Inside a sealed plastic box, one removable carrier holds all the electrics, so they can be wired on the bench. The box has four M4 threaded bosses, 200 x 160 mm apart; their centre is the datum, x along the longer side. The room is 225 x 177 mm between the corner pillars.

To be carried, each by two M5 fixings: a contactor at (-96, -45) and (-28, -45), a main fuse at (-100, 55) and (4, 55), and a small fuse at (-53, 10) and (-7, 10). A circuit board, 8 mm clear of the carrier, has six M3 fixings at x = 24 and 104, y = -65, 0 and 65. The devices weigh about 0.5 kg and the vehicle shakes. Nuts can't be held from below once it is in. 120 a year.

A flat sheet carries half a kilogram on four screws, so I use 2 mm aluminium 5052, laser-cut and left bare, since it stays dry in the box.

Nobody can hold a nut underneath, so every fixing is pressed into the sheet before assembly: six M5 studs in 5 mm holes, and six M3 standoffs in 4.2 mm holes. Aluminium is soft enough for them to bite, and the laser places all twelve holes in one set-up.

The plate measures 222 x 172 mm. That leaves 1.5 mm at each end and 2.5 mm at each side, so it drops straight in between the pillars. Its corners have a 4 mm radius.

Four 4.5 mm holes, 200 x 160 mm apart, take the M4 screws from above. With those out and the leads to the box's walls undone, the plate lifts out as one piece.

The model, in CadQuery:

```python
"""Mounting plate."""

import cadquery as cq

SIDES = (-1, 1)
CLEAR = {3: 3.2, 4: 4.5, 5: 5.5, 6: 6.6, 8: 9, 10: 11}  # clearance holes
BOX_AT = (0, 725)
BOX_T = 4
MOUNT_SIZE = (222, 172, 2)
MOUNT_SCREWS = (200, 160)
BOARD_AT = (64, 0)
BOARD_PITCH = (80, 65)
STANDOFF_D = 4.2
CONTACTOR = ((-62, 680), 68, (54, 54, 62))
FUSE = ((-48, 780), 104, (90, 36, 28))
LINE_FUSE = ((-30, 735), 46, (30, 18, 26))
BOX_DEVICES = (CONTACTOR, FUSE, LINE_FUSE)


def grid(size, at=(0, 0)):
    """The four corners of a rectangular bolt pattern."""
    return [(at[0] + a * size[0] / 2, at[1] + b * size[1] / 2) for a in SIDES for b in SIDES]


BOARD_HOLES = [(s * BOARD_PITCH[0] / 2, k * BOARD_PITCH[1]) for s in SIDES for k in (-1, 0, 1)]
STANDOFF_HOLES = [(BOARD_AT[0] + x, BOARD_AT[1] + y) for x, y in BOARD_HOLES]
MOUNT_HOLES = [(x + s * span / 2, y) for (x, y), span, _ in BOX_DEVICES for s in SIDES]

plate = (
    cq.Workplane("XY")
    .box(*MOUNT_SIZE, centered=(True, True, False))
    .edges("|Z")
    .fillet(BOX_T)
    .faces(">Z")
    .workplane(origin=(0, 0, MOUNT_SIZE[2]))
    .pushPoints(grid(MOUNT_SCREWS))
    .hole(CLEAR[4])
    .pushPoints(STANDOFF_HOLES)
    .hole(STANDOFF_D)
    .pushPoints([(x - BOX_AT[0], y - BOX_AT[1]) for x, y in MOUNT_HOLES])
    .hole(5)
)

result = plate
```
